- Front panel of a shallow drawer; it also carries a full-width pull. 4,500 a year.
- Datum: inner face of the panel, z = 0 at the drawer's top line.
- The opening is 540 mm wide. The drawer above ends at z = 10 mm, but a rib under its floor hangs to z = 4 mm and passes over this panel as that drawer opens; the one below begins at z = -83 mm.
- Behind: a sheet-steel drawer box 512 mm wide, its floor at z = -71.5 mm, with welding laps at both sides and along the floor.
- The pull is an extrusion 20 mm high, its top at z = -12.5 mm and its face 26 mm ahead of the datum. A groove in it, 1.5 mm wide, open upwards and 8 mm deep, has its front wall 20.6 mm ahead of the datum and its floor at z = -25.3 mm. Its top runs back as a ledge that rests on the panel 18.9 mm ahead of the datum, at z = -13.7 mm.
- The pull is fixed by six dimples pressed forward into the panel, 100 mm apart, at z = -21 mm.
- Tug on the pull: 200 N outwards, at its lower edge. Fingers reach behind it.

The panel has to reach forward to the pull and still leave room for fingers beneath. I fold it from one piece of 0.91 mm DC01: a flat front, a hood that falls forward at 38 degrees, and a 10 mm lip that hangs down into the pull's groove. The lip ends 0.3 mm above the groove's floor. Six 4 mm holes in it take the dimples.

The tug bends the corner between hood and panel. With 200 N at a lever of 32 mm, spread by the stiff pull over the full 532 mm, the stress is 87 MPa. A tug in one place loads it more, so this needs a pull test.

The width leaves 4 mm to each side of the opening. The foot is hemmed forwards, which rounds the edge that fingers meet and keeps the back flat for the welds. Laser, press brake and powder coat suit the two bends and the hem.

The model, in OpenSCAD:

```openscad
// Shallow front.

$fn = 96;

SHEET = 0.91;
BEND_R = 1;
HEM = 6;
HEM_R = 0.5;
SHALLOW = 82.5;
GAP = 10;
RECESS = 26;
FRONT_W = 532;
HOOD_ANGLE = 38;
PULL_DROP = 12.5;
PULL_WALL = 1.2;
PULL_LIP = 2.5;
LABEL_SLOT = 1.8;
LIP_L = 10;
PULL_WEB = 2.4;
STAKES = 6;
STAKE_PITCH = 100;
STAKE_HOLE = 4;
STAKE_RISE = 4;
LIP_BACK = PULL_WALL + LABEL_SLOT + PULL_WEB;  // from the face of the pull to the lip that carries it

eps = 0.01;

pitch = SHALLOW;

foot = GAP - pitch;
lip = LIP_BACK - RECESS;
knee = -PULL_DROP - PULL_LIP;
crest = knee - lip * tan(HOOD_ANGLE);

// Each bend turns about one centre, inside and outside
bend_outer = BEND_R + SHEET;
crest_centre = [-bend_outer, crest - bend_outer * tan((90 + HOOD_ANGLE) / 2)];
knee_centre = [lip + bend_outer, knee - bend_outer * tan((90 - HOOD_ANGLE) / 2)];
hood_normal = 90 + HOOD_ANGLE;

// The open hem turns about this centre
hem_y = -SHEET - HEM_R;
hem_z = foot + SHEET + HEM_R;
leg_inner = hem_y - HEM_R;
leg_outer = hem_y - HEM_R - SHEET;

// Points on an arc about centre c, from angle a to angle b
function arc(c, r, a, b) =
    let (n = ceil($fn * abs(b - a) / 360))
    [for (i = [0:n]) let (t = a + (b - a) * i / n) c + r * [cos(t), sin(t)]];

module panel() {
    rotate([90, 0, 90])
        linear_extrude(height = FRONT_W, center = true)
            polygon(concat(
                // Outside of the bends
                arc(crest_centre, bend_outer, 0, hood_normal),
                arc(knee_centre, bend_outer, hood_normal, 180),
                [[lip, knee - LIP_L], [lip + SHEET, knee - LIP_L]],
                // Inside of the bends
                arc(knee_centre, BEND_R, 180, hood_normal),
                arc(crest_centre, BEND_R, hood_normal, 0),
                // Hem
                arc([hem_y, hem_z], HEM_R, 0, -180),
                [[leg_inner, foot + HEM], [leg_outer, foot + HEM]],
                arc([hem_y, hem_z], HEM_R + SHEET, -180, 0)
            ));
}

module stake_holes() {
    for (i = [0:STAKES - 1])
        translate([(i - (STAKES - 1) / 2) * STAKE_PITCH, lip - eps, knee - LIP_L + STAKE_RISE])
            rotate([-90, 0, 0])
                cylinder(d = STAKE_HOLE, h = SHEET + 2 * eps);
}

difference() {
    panel();
    stake_holes();
}
```
